If a robot's turning axis overruns its limit, a steel slider on a fixed 35 mm rod is driven toward an iron lug. I need the piece between them that takes up the energy once and is then thrown away.

- Energy: 2,140 J in one blow, along the rod.
- Datum is the lug's face. In normal work the slider comes to 80 mm from it and no nearer; the piece must act from there.
- Slider and lug offer flat faces reaching at least 22 mm from the rod's axis. Keep within 24 mm of that axis.
- The lug must survive, so avoid a hard peak of force.
- Indoors, with dust and some splashes.

There is one at each end of the rod: 1,600 a year, plus spares.

A spring would throw the arm back; a thin tube that folds keeps the energy. The rod runs through it, so the tube cannot tip aside while it collapses.

I take extruded 6063-T6 tube, 40 mm outside with a 2 mm wall. Its 36 mm bore slides over the 35 mm rod, and its 20 mm radius lies wholly on the slider and lug faces. The length is 80 mm, so folding starts where normal travel ends.

Unstruck, the tube keeps within the 24 mm allowed round the axis; folding, it does not. The rod bars the wall from folding inward, so each fold bulges outward by about 0.95 × √(38 × 2) = 8 mm, to some 28 mm from the axis, which is 4 mm too far. A thinner wall makes smaller folds, but too little force. At 0.8 mm they just stay within 24 mm, yet the mean force drops to about 39 × (0.8 / 2)^1.5 = 10 kN, which even over the whole 80 mm takes up only 800 J. Steel that thin would need a strength of some 800 MPa, start folding at over 70 kN and leave no room to spare.

So I find no tube that surely meets both the energy and the 24 mm, and the lead engineer must choose before this one is made: more room, or less energy to take up. I propose room to a radius of 30 mm, which asks one change each of the designers of the base and the box: the base's wall, 29 mm from the axis, hollowed by 1 mm beside the tube, and the connection box, whose top lies 28 mm below the axis, set 2 mm lower, along with its holes in the base. The model has neither of these two changes yet, and without them the folds would just touch the box. The column's stop dog, which swings over the tube 25 mm above the axis, can stay, as it is never there while the tube folds. It would strike the folds afterwards, so the tube must be renewed before the arm turns back round toward its other limit.

The wall section is π × 38 × 2 = 239 mm². At about 230 MPa the first fold takes 55 kN. After that I estimate a mean of 39 kN over 58 mm of folding, or 2,260 J against the 2,140 J required. That margin is only about 6%, so a drop test must confirm it.

Sawing to length and tumbling off the burrs is all the work, which suits a part that is renewed after every crash.

The model, in CadQuery:

```python
"""Crush tube."""

import cadquery as cq

CRUSH_D, CRUSH_WALL, CRUSH_LENGTH = 40, 2, 80

bore = CRUSH_D - 2 * CRUSH_WALL

result = cq.Workplane("XY").circle(CRUSH_D / 2).circle(bore / 2).extrude(CRUSH_LENGTH)
```
